Requirements for the shaft that hangs a drone's rotor in two ball bearings. Depths run down from the motor's mounting face.

- Upper bearing: 8 mm bore, 2 to 7 mm deep. Its inner ring must be free to slide under a wave spring 0.5 mm high, held by a washer and an M4 screw from above.
- Lower bearing: 10 mm bore, 14 to 19 mm deep. It is pressed on and takes all the thrust, 45 N upward.
- The rotor's bell has an 8 mm bore from 20.5 to 28.5 mm deep. A washer and an M4 screw hold it from below.
- The propeller bolts to the bell, so drive torque does not pass through the shaft.
- Up to 5,000 rpm, in damp air.
- 600 a year.

Three fits within 27 mm decide this part. I turn it from 420 stainless, harden it to 48 HRC so the sliding seat does not wear, and grind the seats.

- Top: 7.99 mm, so the bearing slides and the spring can preload it. The seat ends 0.25 mm below that bearing, which therefore never touches the step.
- Middle: 10.004 mm, a light press for the lower bearing.
- Collar: 12 mm across and 1.5 mm thick, between bearing and bell. It pushes the thrust into the bearing's inner ring and gives the bell a square face.
- Bottom: 8.03 mm, pressed into the bell. It stops 0.2 mm short of the bell's end, so the washer clamps the bell and not the shaft.

The top ends level with the spring's upper face. Both ends have M4 threads 8.5 mm deep; their drilled holes leave about 3.6 mm of solid metal between them.

A relief groove parts the bottom seat from the collar, 1 mm wide and 0.2 mm deep below the finished 8.03 mm. In a plain corner a grinding wheel leaves a radius, about 0.2 mm, and the sharp edge of the bell's bore would ride on it and stand up to 0.2 mm off the collar. I turn the groove before hardening, and the wheel runs out in it without touching the collar. Between groove and lead-in, 6.4 mm of the seat grips the bell.

The part in build123d (millimetres):

```python
"""Motor shaft."""

from math import radians, tan
from build123d import *

HUB_END = -19
BEARING_BORE = (8, 10)
BEARING_Z, BEARING_W, SHAFT_D = (-7, -19), 5, 8
BELL_Z = -24
BELL_BOSS = 3.5
PILOT_END = -28.5
PRELOAD_GAP = 0.5


def outline(points, inset=0.0, radius=0.0):
    with BuildSketch() as sketch:
        area = sum(a[0] * b[1] - b[0] * a[1] for a, b in zip(points, [*points[1:], points[0]]))
        Polygon(*(points if area > 0 else points[::-1]), align=None)
        if inset:
            offset(amount=-inset, kind=Kind.INTERSECTION)
        if radius:
            fillet(sketch.vertices(), radius)
    return sketch.sketch


def revolved(profile):
    """A body of revolution about z from (radius, z) corners."""
    with BuildPart() as part:
        revolve(Plane.XZ * outline(profile), Axis.Z)
    return part.part


PITCH = {2: 0.4, 2.5: 0.45, 3: 0.5, 4: 0.7}
CORE = {2: 1.6, 2.5: 2.05, 3: 2.5, 4: 3.3}


def tapped(at, way, d, depth):
    """A blind thread's room, with its core hole three pitches deeper."""
    core, end = CORE[d] / 2, depth + 3 * PITCH[d]
    return Plane(at, z_dir=way) * revolved([(0, 0), (d / 2, 0), (d / 2, depth), (core, depth), (core, end), (0, end + core / tan(radians(59)))])


SHAFT_TOP, SHAFT_END, SHAFT_TAP = BEARING_Z[0] + BEARING_W + PRELOAD_GAP, PILOT_END + 0.2, 8.5
SHAFT_RELIEF = (1, 0.2)  # width and depth of the groove in which the grinding wheel runs out, so that the bell's sharp-edged bore meets the collar


def shaft_profile():
    """From the top: a g5 seat on which the upper bearing slides under its spring, a k5 seat for the lower one, the thrust collar, the relief groove, the press seat in the bell."""
    step, boss = BEARING_Z[0] - 0.25, BELL_Z + BELL_BOSS
    slip, tight, press = BEARING_BORE[0] / 2 - 0.005, BEARING_BORE[1] / 2 + 0.002, SHAFT_D / 2 + 0.015
    groove, runout = press - SHAFT_RELIEF[1], boss - SHAFT_RELIEF[0]
    return [(slip - 0.3, SHAFT_TOP), (slip, SHAFT_TOP - 0.3), (slip, step), (tight - 0.3, step), (tight, step - 0.3), (tight, HUB_END), (6, HUB_END), (6, boss),
            (groove, boss), (groove, runout), (press, runout), (press, SHAFT_END + 0.4), (press - 0.4, SHAFT_END)]


with BuildPart() as part:
    add(revolved([(0, SHAFT_TOP), *shaft_profile(), (0, SHAFT_END)]))
    add([tapped((0, 0, z), (0, 0, e), 4, SHAFT_TAP) for z, e in ((SHAFT_TOP, -1), (SHAFT_END, 1))], mode=Mode.SUBTRACT)

result = part.part
```
